An encoder rides on the end of a motor shaft, centred by the shaft alone. Its housing must be kept from turning, yet follow the shaft as it grows with heat.

- Housing: flat face, 46 mm in diameter, four M2.5 threads at radius 15 mm, at 45° and every 90°; a 16 mm hole in the middle must stay open. A channel 16 mm wide and 0.7 mm deep crosses the face.
- Motor shield: its face is 3.2 mm from the housing's. Two M3 threads at radius 26.5 mm lie in line with the channel. The shield is relieved 0.7 mm inside radius 23.5.
- Room: a 61.5 mm bore surrounds it all.
- Axial shift of 0.2 mm may load the encoder's small bearings with 25 N at most.
- The encoder's zero is set by turning its housing at least 7° each way.

Yearly need: 12,000.

A thin strip on edge is stiff and flat-wise is soft, which is what this joint wants. The plate is 0.2 mm spring steel, 301, pierced, blanked and formed.

Its 28 × 27 mm middle screws to the housing. Two wings, 15 mm wide, run out through the channel, step down 3 mm and end in feet on the shield. The 0.7 mm reliefs leave the wings free to bend over most of their length. Turning loads them in their own plane, where they are 15 mm deep. Along the axis they give about 90 N/mm by estimate, so 0.2 mm costs 18 N, which a test should confirm.

The feet have arc slots 3.2 mm wide that allow 8° each way for the zero. The outside is trimmed to a 60 mm circle, which clears the surrounding bore by 0.75 mm. A 17 mm hole keeps the housing's opening free.

CAD program (CadQuery, mm):

```python
"""Spring plate. Stiff against turning, and 90 N/mm along the axis: 0.2 of axial shift puts 18 N on the encoder's bearings; its feet lie on z = 0."""

import math

import cadquery as cq

CLEAR = {2: 2.2, 2.5: 2.9, 3: 3.4, 4: 4.5, 6: 6.6}
BASE_SCREW_R = 15
WING_T, WING_RISE, WING_BEND_R, WING_BEND_X, WING_W, WING_R = 0.2, 3.2, 0.8, 18, 15, 30
WING_MIDDLE = (28, 27)
WING_BORE = 17
WING_SCREW_R = 26.5
WING_SLOT_ANGLE = 8


def polar(radius, angle):
    """The point at a radius and an angle in degrees."""
    return radius * math.cos(math.radians(angle)), radius * math.sin(math.radians(angle))


def wing_slots():
    """The arcs in which the encoder's zero is set."""
    width = CLEAR[3] - 0.2
    r_in, r_out = WING_SCREW_R - width / 2, WING_SCREW_R + width / 2
    slot = (
        cq.Workplane("XY")
        .moveTo(*polar(r_in, -WING_SLOT_ANGLE))
        .threePointArc((r_in, 0), polar(r_in, WING_SLOT_ANGLE))
        .tangentArcPoint(polar(r_out, WING_SLOT_ANGLE), relative=False)
        .threePointArc((r_out, 0), polar(r_out, -WING_SLOT_ANGLE))
        .tangentArcPoint(polar(r_in, -WING_SLOT_ANGLE), relative=False)
        .close()
        .extrude(1, both=True)
    )
    return slot.mirror("YZ", union=True)


inner, outer = WING_BEND_X - WING_T / 2, WING_BEND_X + WING_T / 2
r_small, r_large = WING_BEND_R, WING_BEND_R + WING_T

wings = (
    cq.Workplane("XZ")
    .moveTo(0, WING_RISE)
    .lineTo(outer - r_large, WING_RISE)
    .tangentArcPoint((r_large, -r_large))
    .lineTo(outer, WING_T + r_small)
    .tangentArcPoint((r_small, -r_small))
    .lineTo(WING_R + 1, WING_T)
    .lineTo(WING_R + 1, 0)
    .lineTo(inner + r_large, 0)
    .tangentArcPoint((-r_large, r_large))
    .lineTo(inner, WING_RISE - WING_T - r_small)
    .tangentArcPoint((-r_small, r_small))
    .lineTo(0, WING_RISE - WING_T)
    .close()
    .extrude(WING_W / 2, both=True)
    .mirror("YZ", union=True)
    .intersect(cq.Workplane("XY").circle(WING_R).extrude(WING_RISE))
)

middle = (
    cq.Workplane("XY", origin=(0, 0, WING_RISE - WING_T))
    .rect(*WING_MIDDLE)
    .extrude(WING_T)
    .edges("|Z")
    .fillet(3)
)

result = (
    wings.union(middle)
    .faces(">Z")
    .workplane(origin=(0, 0, WING_RISE))
    .hole(WING_BORE)
    .polarArray(BASE_SCREW_R, 45, 360, 4)
    .hole(CLEAR[2.5])
    .cut(wing_slots())
)
```
